Eight arc magnets need a core between them and the shaft, 55 mm long, to close their flux and carry 9 N m at 3,000 rpm. You design the sheet it is stacked from. Expect about 1.1 million a year.

All sizes are from the shaft axis. The shaft is 24.04 mm across, with a groove 5 wide at 90° whose floor lies at radius 10. The magnets' inner faces are arcs of radius 25.55, glued on. One magnet is centred over the groove and the rest follow every 45°, with parallel gaps of 5.8 between them. They have to be placed without a jig.

An end plate covers each end of the core. It has eight 5 mm holes on a 40 circle, midway between the magnets' centres, where small projections on the last sheet find room. Nobody should handle single sheets.

At this number only a progressive die makes sense, in 0.5 mm M400-50A. The die also does the stacking: four half-sheared pegs, 2 mm across and 0.25 high, press into the pits of the next sheet, so the core leaves as one pack. They stand at radius 20, where the end plates have holes. If every sheet had pegs, though, each core would lock to the next one in the die as well. So the die pierces four 2 mm holes right through one sheet in 110, in place of its pegs and pits. This is the first sheet of each core to be punched: the next sheet's pegs press down into its holes, and it has none of its own to press into the core below. The program draws the common sheet, and this one with `pierced=True`.

The sheet is a 51 mm disc. Eight ribs, 5.6 wide and 1 high, stand between the magnets with 0.1 to spare on each side, so they space the magnets while the glue sets. They are kept low, because steel up to the magnets' full height would leak flux from pole to pole.

The 24 mm bore is 0.04 under the shaft, and that press fit carries the torque. A tongue 4.9 wide in the groove sets the angle. Eight 5 mm holes on a 37 circle lighten the core and lie between the pegs.

CAD program (CadQuery, mm):

```python
"""Rotor lamination."""

import math
import cadquery as cq

SHEET_T = 0.5
LOCK_D, LOCK_H, LOCK_FIT = 2, 0.25, 0.02
ROTOR_LOCKS = (20, 22.5)
POLES = 8
ROTOR_CORE_D = 51
MAGNET_GAP = 5.8                # a pole arc of 0.73 keeps the cogging under 0.1 N m
ROTOR_RIB_W, ROTOR_RIB_H = MAGNET_GAP - 0.2, 1
LIGHT_HOLE_D, LIGHT_PCD = 5, 37
TONGUE_W, TONGUE_R, PUNCH_R = 4.9, 10.3, 0.3
CORE_SEAT_D = 24


def polar(radius, angle):
    return radius * math.cos(math.radians(angle)), radius * math.sin(math.radians(angle))


def lock_places(radius, angle):
    return [polar(radius, angle + 90 * k) for k in range(4)]


def tongued_bore(d):
    """A bore with the tongue that stands in the shaft's groove."""
    tongue = (
        cq.Workplane("XY")
        .box(TONGUE_W, TONGUE_W, SHEET_T, centered=(True, False, False))
        .edges("|Z").fillet(PUNCH_R)
        .translate((0, TONGUE_R, 0))
    )
    return cq.Workplane("XY").circle(d / 2).extrude(SHEET_T).cut(tongue)


def make_rotor_lamination(pierced=False):
    """One sheet in each core is pierced where the others have pegs and pits, so that the cores part in the die."""
    rib = (
        cq.Workplane("XY")
        .box(2 * ROTOR_RIB_H, ROTOR_RIB_W, SHEET_T, centered=(True, True, False))
        .edges("|Z").fillet(PUNCH_R)
        .val()
    )
    ribs = (
        cq.Workplane("XY")
        .polarArray(ROTOR_CORE_D / 2, 180 / POLES, 360, POLES)
        .eachpoint(lambda loc: rib.moved(loc))
    )
    light_holes = (
        cq.Workplane("XY")
        .polarArray(LIGHT_PCD / 2, 0, 360, POLES)
        .circle(LIGHT_HOLE_D / 2)
        .extrude(SHEET_T)
    )
    locks = lock_places(*ROTOR_LOCKS)
    pits = (
        cq.Workplane("XY")
        .pushPoints(locks)
        .circle(LOCK_D / 2)
        .extrude(SHEET_T if pierced else LOCK_H)
    )
    sheet = (
        cq.Workplane("XY")
        .circle(ROTOR_CORE_D / 2)
        .extrude(SHEET_T)
        .union(ribs)
        .cut(light_holes)
        .cut(tongued_bore(CORE_SEAT_D))
        .cut(pits)
    )
    if not pierced:
        pegs = (
            cq.Workplane("XY", origin=(0, 0, SHEET_T))
            .pushPoints(locks)
            .circle((LOCK_D + LOCK_FIT) / 2)
            .extrude(LOCK_H)
        )
        sheet = sheet.union(pegs)
    return sheet


# 109 of a core's 110 sheets; the other is make_rotor_lamination(pierced=True)
result = make_rotor_lamination()
```
